Four of these a year hang one upright housing, 30 mm wide, in a notch of a horizontal 3 mm chassis plate. Each joins the housing's outer wall to the plate's underside; take the corner between those two faces as datum. An M3 × 10 bolt comes down through the plate 9.5 mm out from the wall. An M3 × 40 bolt crosses the whole housing 9.5 mm below the plate and serves a holder on each side, with its head against one and its nut against the other. A motor's mounting begins 15 mm out from the wall. The housing weighs about 1 N, and the holders must keep it square while dominoes knock inside it. Once the robot is together, no spanner reaches the nut under the plate. Use is indoors and dry.

With about 1 N shared by four, bolt access and room decide the shape, not strength. An angle with legs of 14.5 mm stays inside the 15 mm limit and leaves 5 mm beyond each bolt's centre. It is 14 mm wide.

The leg against the wall is 3 mm thick. Two of them and the 30 mm housing make 36 mm, so the 40 mm bolt still fills its 2.4 mm nut. The leg under the plate is 5 mm, because it must hold a captive nut: a slot 2.5 mm high and 5.6 mm wide, open at the leg's end, lets an M3 nut slide in and stops it from turning.

I print it in PLA on its side, so that the layers run round the corner and bending doesn't pull them apart. The inner corner has a 1 mm radius and the outer one a 0.4 mm chamfer.

CAD program (build123d, mm):

```python
"""Housing holder."""

from build123d import *

LEAD_IN = 0.4
M3_HOLE = 3.4
POCKET_AF, POCKET_DEPTH, SLOT_END = 5.6, 2.5, 3.3  # takes an ISO 4032 M3 nut; a slot for it ends this far past the bolt
ANGLE_LEG, ANGLE_W, ANGLE_T, ANGLE_HOLE, ANGLE_NUT = 14.5, 14, 5, 9.5, 1.5  # legs, width, thickness under the plate, bolts from the corner, nut slot from the plate
HOLDER_T = 3
FOOT = (Align.CENTER, Align.CENTER, Align.MIN)


def rectangle(u0, u1, v0, v1, mode=Mode.ADD):
    with Locations(((u0 + u1) / 2, (v0 + v1) / 2)):
        Rectangle(u1 - u0, v1 - v0, mode=mode)


def window(u0, u1, v0, v1):
    rectangle(u0, u1, v0, v1, Mode.SUBTRACT)


def nut_pocket(seat):
    """A pocket for an M3 nut, with a lead-in at its mouth."""
    with BuildSketch(seat) as pocket:
        RegularPolygon(POCKET_AF / 2, 6, major_radius=False)
    extrude(pocket.sketch, POCKET_DEPTH, mode=Mode.SUBTRACT)
    with Locations(seat):
        Cone(POCKET_AF / 2 + 1.5 * LEAD_IN, POCKET_AF / 2 - LEAD_IN, 2.5 * LEAD_IN, align=FOOT, mode=Mode.SUBTRACT)


def nut_slot(seat, reach):
    """An M3 nut slides in along the seat's x, from that far away, and can't fall or be pushed out by its bolt."""
    with Locations(seat.location * Pos(-SLOT_END, 0)):
        Box(SLOT_END + reach, POCKET_AF, POCKET_DEPTH, align=(Align.MIN, Align.CENTER, Align.MIN), mode=Mode.SUBTRACT)


wall_t = HOLDER_T
wall_nut = False

with BuildPart() as angle:
    with BuildSketch(Plane.XZ) as section:
        rectangle(0, ANGLE_LEG, -ANGLE_LEG, 0)
        window(wall_t, ANGLE_LEG, -ANGLE_LEG, -ANGLE_T)
        fillet(section.vertices().sort_by_distance((wall_t, -ANGLE_T, 0))[0], 1)
        chamfer(section.vertices().sort_by_distance((0, 0, 0))[0], LEAD_IN)
    extrude(amount=ANGLE_W / 2, both=True)
    seats = [Plane((ANGLE_HOLE, 0, -ANGLE_T), (1, 0, 0), (0, 0, 1)), Plane((wall_t, 0, -ANGLE_HOLE), (0, 0, 1), (-1, 0, 0))]
    for seat in seats:
        with Locations(seat):
            Cylinder(M3_HOLE / 2, ANGLE_T, align=FOOT, mode=Mode.SUBTRACT)
    nut_slot(Plane((ANGLE_HOLE, 0, -ANGLE_NUT), (1, 0, 0), (0, 0, -1)), ANGLE_LEG - ANGLE_HOLE)
    if wall_nut:
        nut_pocket(seats[1])

result = angle.part
```
